One person lifts a 13.8 kg drone battery straight up by this part, often with gloves on. In flight it must lie flat on the pack. Sizes count from the pack's centre, at the top of the metal strap that runs along it (z = 0, y along the strap).

- The pack has two upright guide holes of 12.5 mm at y = ±70, 13 mm deep from z = 0.
- Below them is a channel 29 mm wide, free down to z = -62. Stops, fixed by 3.5 mm tapping screws, will bear on the guides' undersides.
- A cross strap 22 mm wide stands 2 mm proud at y = -135.
- A housing begins at y = 118.
- 50 a year.

A fixed handle high enough for a glove would stand up in the airflow, so this one slides. Two 12 mm legs, 53 mm long, run in the guides and let the bar rise 40 mm, which is room for gloved fingers. Screwed stops at their ends then take the weight, 68 N a leg. The 2.8 mm pilots run 18 mm deep.

Once it is down, its own weight, about 0.8 N, is too little to hold it there. Over its 84 cm² that is 95 Pa, which the suction of a 12.5 m/s airflow can reach. So two hook-and-loop pads, 13 x 15 mm and 3 mm thick when closed, hold it to the strap. They sit in pockets 14 mm wide, 16 mm long and 3 mm deep in the bar's foot. At 25 m/s the suction is four times as high, 3.2 N, and the weight leaves 2.4 N of it to the pads; at only 2 N/cm² they hold 7.8 N. At y = ±88 they are outside the legs, where lifting doesn't bend the bar. With a pad at the front alone, the legs' play in the guides would let the rear end rise. The handle is pressed down to close the pads, and the pull of the hand opens them.

The bar is 9 mm high and 30 mm wide, but only 18 mm wide at its foot. The undercut flanks let fingertips get hold of it while it lies flat. Pulled in the middle between legs 140 mm apart, it bends with 135 x 140 / 4 = 4.7 N m. Even if only the foot's width counts, that is under 20 MPa, less than half of what sintered PA12 bears. A hard jerk is to be tested.

Toward the front the bar widens into a 66 mm head over the cross strap, with 0.5 mm between them. Bar, head and legs are one sintered piece, so the stops' screws are the only joints in it that carry the load.

CAD program (build123d, mm):

```python
"""Battery handle. Lies on the spine, the metal strap along the pack, with z = 0. Its undercut flanks take the finger tips."""

from build123d import *

TAPPING_PILOT = 2.8
LEAD_IN = 0.8
HOOP_Y = 135
HOOP_T = 1
HOOP_LAND = 2
SPINE_T = 1
HANDLE_W, HANDLE_T, HANDLE_END, HANDLE_HEAD = 30, 9, 100, (66, 26)  # its head stands 0.5 above the hoop, the cross strap at the front
HANDLE_LEGS = [(0, -70), (0, 70)]
HANDLE_LEG_D = 12
HANDLE_GUIDE = (20, 12)
HANDLE_LIFT = 40
HANDLE_PADS, HANDLE_POCKET = [(0, -88), (0, 88)], (14, 16, 3)  # hook-and-loop pads hold it to the spine in flight: width, length, depth of their pockets


def shifted(points, du, dv):
    return [(p[0] + du, p[1] + dv, *p[2:]) for p in points]


def flipped(points):
    """The points mirrored in the second axis, in the opposite order."""
    return [(-p[0], *p[1:]) for p in reversed(points)]


HANDLE_LEG_L = SPINE_T + HANDLE_GUIDE[1] + HANDLE_LIFT


def across(axis, at):
    return {"X": Plane.YZ.offset(at), "Y": Plane.XZ.offset(-at), "Z": Plane.XY.offset(at)}[axis]


def outline(corners, plane=Plane.XY):
    """A sketch through the corners; a third number rounds that corner."""
    turn = sum(a[0] * b[1] - a[1] * b[0] for a, b in zip(corners, [*corners[1:], corners[0]]))
    with BuildSketch(plane) as sketch:
        Polygon(*[c[:2] for c in corners[:: 1 if turn > 0 else -1]], align=None)
        for c in corners:
            if len(c) > 2 and c[2]:
                fillet(sketch.vertices().sort_by_distance((c[0], c[1], 0))[0], c[2])
    return sketch.sketch


def box(u0, u1, v0, v1, r=0):
    return [(u0, v0, r), (u1, v0, r), (u1, v1, r), (u0, v1, r)]


def centred(w, h, r=0):
    return box(-w / 2, w / 2, -h / 2, h / 2, r)


def discs(centres, d):
    with BuildSketch() as sketch:
        with Locations(*[c[:2] for c in centres]):
            Circle(d / 2)
    return sketch.sketch


def pad(axis, shape, a, b, mode=Mode.ADD):
    sketch = outline(shape) if isinstance(shape, list) else shape
    along = {"X": Axis.X, "Y": Axis.Y, "Z": Axis.Z}[axis]
    extrude(across(axis, min(a, b)) * sketch, abs(b - a), dir=along.direction, mode=mode)


def pocket(axis, shape, a, b):
    pad(axis, shape, a, b, Mode.SUBTRACT)


def boss(axis, centres, d, a, b):
    pad(axis, discs(centres, d), a, b)


def hole(axis, centres, d, a, b):
    pocket(axis, discs(centres, d), a, b)


half, (head_w, head_l), hoop_top = HANDLE_W / 2, HANDLE_HEAD, HOOP_LAND + HOOP_T - SPINE_T
side = [(half - 6, 0), (half, HANDLE_T - 4), (half, HANDLE_T, 3)]
with BuildPart() as handle:
    pad("Y", side + flipped(side), head_l / 2 - HOOP_Y, HANDLE_END)
    pad("Z", shifted(centred(head_w, head_l + 2, 4), 0, 1 - HOOP_Y), hoop_top + 0.5, HANDLE_T - 1)
    boss("Z", HANDLE_LEGS, HANDLE_LEG_D, -HANDLE_LEG_L, 0)
    chamfer(handle.edges().group_by(Axis.Z)[0], LEAD_IN)
    hole("Z", HANDLE_LEGS, TAPPING_PILOT, -HANDLE_LEG_L, 18 - HANDLE_LEG_L)
    for x, y in HANDLE_PADS:
        pocket("Z", shifted(centred(*HANDLE_POCKET[:2]), x, y), 0, HANDLE_POCKET[2])

result = handle.part
```
